The lid of a centrifuge is a moulded ABS shell, and this part closes it below and ties its hardware together. Datum is the rotor's axis, x to the rear. The shell's lip leaves 537.6 x 526.6 mm, from x = -288.8 to 248.8; its M4 screws sit at (-250, ±238) and (222, ±238), and four more, on the x and y axes at radius 125 mm, carry an air dish below. Two hinge beams, 25 mm wide, lie along y = ±180 on M5 studs at x = 230, 186, 162, 38, -82 and -202; their 50 mm wide hinge bodies start at x = 244. Two latch tabs, 28 x 3 mm, pass down at (-234, ±184), each with M4 studs (±7, 16.5) away, and either may pull 690 N. A gas-spring bracket, 40 x 6 mm, passes at (174, 214.5). Air enters at the rear and leaves through a 36 mm eye at the axis. The chamber's rubber seal, 215 mm in outer radius, presses its lip on the underside; a gap in that lip at the rear, from y = 0 to 160, lets the chamber's air out. Room temperature varies by 30 K. Quantity: 1,000 yearly.

The latch tabs pull on this part and the hinge beams stiffen it, so I use a flat 2 mm steel sheet; the pull at the tabs is still to be tested. Laser cutting makes all its openings without a press tool, and powder coating protects it. It measures 534.5 x 524 mm, inside the shell's lip.

ABS and steel grow at different rates. Over the 345 mm from axis to front corner screw, 30 K makes about 0.7 mm. The corner holes are therefore slots, 7 x 4.8 mm, pointing at the axis, so the shell can move while the eye stays centred.

The rear air slot is 14 x 120 mm, larger in area than the 36 mm eye, so it does not throttle the flow. Each latch tab has a slot of 29 x 7 mm and the gas-spring bracket one of 42 x 8 mm. Two notches in the rear edge clear the hinge bodies. The stud holes are 4 and 5 mm, for studs pressed in flush.

The model, in CadQuery:

```python
"""Lid plate."""

from math import atan2, degrees
import cadquery as cq

SHEET = 2
PLATE = 4
LID_UNDER = 281
LID_REAR = 252
LID_HALF = 266.5
LID_SEAM = LID_UNDER + SHEET
LID_FRONT = -292
EYE_D = 36
CORNER_SCREWS = [(x, y) for x in (-250, 222) for y in (-238, 238)]
GUIDE_SCREWS = [(125, 0), (0, 125), (-125, 0), (0, -125)]
HINGE_X = 258
HINGES = (-180, 180)
FORK_W = 50
LEAF_T = 10
BRACKET_T, BRACKET_W, BRACKET_STUDS, BRACKET_EYE = 6, 40, [(-12, 37.5), (12, 37.5)], 31
STRUT_Y, STRUT_TOP = 220, (174, LID_SEAM + LEAF_T + BRACKET_T - BRACKET_EYE)
LEAF_STUDS = [*[STRUT_TOP[0] - HINGE_X + x for x, _ in BRACKET_STUDS], -28, -220, -340, -460]
WALL_X = -232
HOOKS = (-184, 184)
STRIKE_X = WALL_X - PLATE / 2
STRIKE_T, STRIKE_W, STRIKE_STUDS = 3, 28, [(-7, 18), (7, 18)]


def rounded(points, length, width, r):
    """Blocks as thick as the sheet, with rounded corners."""
    return cq.Workplane("XY").pushPoints(points).rect(length, width).extrude(SHEET).edges("|Z").fillet(r)


front, rear = LID_FRONT + 5, LID_REAR - 4.5
plate = (
    rounded([((front + rear) / 2, 0)], rear - front, 2 * LID_HALF - 9, 3)
    .cut(rounded([(226, -85)], 14, 120, 4))  # air intake, through the hollow lid to the eye
    .cut(rounded([(HINGE_X, y) for y in HINGES], 34, FORK_W + 6, 2))
    .pushPoints([(0, 0)])
    .circle(EYE_D / 2)
    .cutBlind(SHEET)
    .pushPoints([(STRIKE_X, y + STRIKE_T / 2) for y in HOOKS])
    .rect(STRIKE_W + 1, 2 * STRIKE_T + 1)
    .cutBlind(SHEET)
    .pushPoints([(STRUT_TOP[0], STRUT_Y - 2.5 - BRACKET_T / 2)])
    .rect(BRACKET_W + 2, BRACKET_T + 2)
    .cutBlind(SHEET)
)
for x, y in CORNER_SCREWS:  # slots let the shell shrink and swell about the eye
    plate = plate.pushPoints([(x, y)]).slot2D(7, 4.8, degrees(atan2(y, x))).cutBlind(SHEET)

plate = (
    plate.pushPoints(GUIDE_SCREWS)
    .circle(5.5 / 2)
    .cutBlind(SHEET)
    .pushPoints([(STRIKE_X - sx, y - STRIKE_T / 2 + sy) for y in HOOKS for sx, sy in STRIKE_STUDS])
    .circle(4 / 2)
    .cutBlind(SHEET)
    .pushPoints([(HINGE_X + x, y) for y in HINGES for x in LEAF_STUDS])
    .circle(5 / 2)
    .cutBlind(SHEET)
)

result = plate
```
